- Job: the vaned half of a suction fan's rotor. The fan should give 2.8 kPa at 5 l/s with 17 mN m at 20,000 rpm, turning anticlockwise seen from above.
- Datum: fan axis; z upward, in mm. Air enters from below.
- Shaft side: a knurled brass hub, 7 across, z 44.5 to 51.7, with a groove 6 across and 1.5 wide at its middle.
- Front disc: a separate disc of glass-filled nylon closes the air channels. Its inner face lies at z = 45.5 and has vane grooves 0.4 deep; its eye has a radius of 16.
- Room: radius 39. The motor's boss, 13 across, comes down to z = 52.5; other fixed parts above the rotor begin at z = 53.6. From below, a fixed inlet pipe, 27.6 inside and 31.2 outside, stands in the front disc's eye up to z = 45.5.
- 60,000 a year.

Pressure comes from tip speed. Within a radius of 39 I make the disc 37.5; the vane tips then run at 77 m/s, and half of 1.2 x 77² is 3.6 kPa with the flow shut. That leaves room for losses at 5 l/s, which a test must confirm.

Nine vanes lean back by 50° from eye to rim, which suits a small motor because the power does not climb steeply with flow. They begin at a radius of 17.6, 2 mm clear of the inlet pipe. The channels are 5.9 high. The vanes taper from 1.35 to 1.2 mm for draft, and their ends stand 0.4 proud to enter the front disc's grooves for welding.

Spinning stresses the disc by about density times rim speed squared, 1360 x 78.5² = 8 MPa, which glass-filled nylon carries easily while staying stiff. It is moulded round the brass hub, with a wall of 1.8 mm, so knurl and groove lock it.

The back disc is 1.4 thick. Its centre is dished to let in the motor's boss, and 0.8 mm stays free under the fixed parts.

CAD program (FreeCAD, mm):

```python
"""Impeller."""

import math
import FreeCAD as App
import Part
from FreeCAD import Vector

RIB = 1.2
IMPELLER_R, EYE_R, VANES, VANE_SWEEP = 37.5, 16, 9, 50
VANE_Z = 45.5
BACK_Z = 51.4
BACK_TOP_Z = 52.8
VANE_TONGUE = 0.4
FAN_HUB_D, FAN_HUB_BORE, FAN_HUB_Z, FAN_HUB_L, FAN_HUB_GROOVE = 7, 3.15, 44.5, 7.2, (6, 1.5)
FAN_MOTOR_BOSS = (13, 4.5)

Z = Vector(0, 0, 1)


def polar(r, angle):
    return r * math.cos(math.radians(angle)), r * math.sin(math.radians(angle))


def spun(*profile):
    """A profile of (radius, z) corners revolved about z; a third number rounds that corner (not the last one)."""
    corners = [Vector(p[0], 0, p[1]) for p in profile]
    edges = []
    start = corners[-1]
    for i, corner in enumerate(corners):
        if len(profile[i]) == 3:
            radius = profile[i][2]
            back = (corners[i - 1] - corner).normalize()
            ahead = (corners[(i + 1) % len(corners)] - corner).normalize()
            half = back.getAngle(ahead) / 2
            reach = radius / math.tan(half)
            first, last = corner + back * reach, corner + ahead * reach
            middle = corner + (back + ahead).normalize() * (radius / math.sin(half) - radius)
            edges.append(Part.LineSegment(start, first).toShape())
            edges.append(Part.Arc(first, middle, last).toShape())
            start = last
        else:
            edges.append(Part.LineSegment(start, corner).toShape())
            start = corner
    return Part.Face(Part.Wire(edges)).revolve(Vector(0, 0, 0), Z, 360)


def vane(thick, z):
    """The outline of one vane at height z: an arc with round ends."""
    start = Vector(*polar(EYE_R + 2.2, 0), z)
    middle = Vector(*polar((EYE_R + IMPELLER_R) / 2, -0.58 * VANE_SWEEP), z)
    end = Vector(*polar(IMPELLER_R - 1.5, -VANE_SWEEP), z)
    centre = Part.Circle(start, middle, end).Center
    s, m, e = [(p - centre).normalize() * (thick / 2) for p in (start, middle, end)]
    arcs = [
        Part.Arc(start + s, middle + m, end + e),
        Part.Arc(end + e, end + e.cross(Z), end - e),
        Part.Arc(end - e, middle - m, start - s),
        Part.Arc(start - s, start - s.cross(Z), start + s),
    ]
    return Part.Wire([a.toShape() for a in arcs])


def make_impeller_hub():  # knurled and grooved, so that the impeller neither turns nor slides on it
    outer, inner, (groove_d, groove_w), middle = FAN_HUB_D / 2, FAN_HUB_BORE / 2, FAN_HUB_GROOVE, FAN_HUB_L / 2
    return spun((inner, 0), (outer, 0), (outer, middle - groove_w / 2), (groove_d / 2, middle - groove_w / 2), (groove_d / 2, middle + groove_w / 2), (outer, middle + groove_w / 2),
                (outer, FAN_HUB_L), (inner + 0.3, FAN_HUB_L), (inner, FAN_HUB_L - 0.3))


def make_impeller():
    dish_z, dish_r, boss_r = FAN_HUB_Z + FAN_HUB_L, FAN_MOTOR_BOSS[0] / 2 + 0.8, FAN_HUB_D / 2 + 1.8
    impeller = spun((FAN_HUB_GROOVE[0] / 2, FAN_HUB_Z), (boss_r, FAN_HUB_Z, 0.8), (boss_r + 0.3, dish_z - 1.4, 1.5), (dish_r + 0.6, dish_z - 1.4), (dish_r + 1.7, BACK_Z), (IMPELLER_R, BACK_Z), (IMPELLER_R, BACK_TOP_Z),
                    (dish_r + 1.1, BACK_TOP_Z), (dish_r, dish_z), (FAN_HUB_GROOVE[0] / 2, dish_z))
    blade = Part.makeLoft([vane(RIB + 0.15, BACK_Z), vane(RIB, VANE_Z - VANE_TONGUE)], True, True)
    impeller = impeller.multiFuse([blade.rotated(Vector(0, 0, 0), Z, i * 360 / VANES) for i in range(VANES)])
    impeller = impeller.cut(make_impeller_hub().translated(Vector(0, 0, FAN_HUB_Z)))
    return impeller.removeSplitter()


result = make_impeller()
Part.show(result)
```
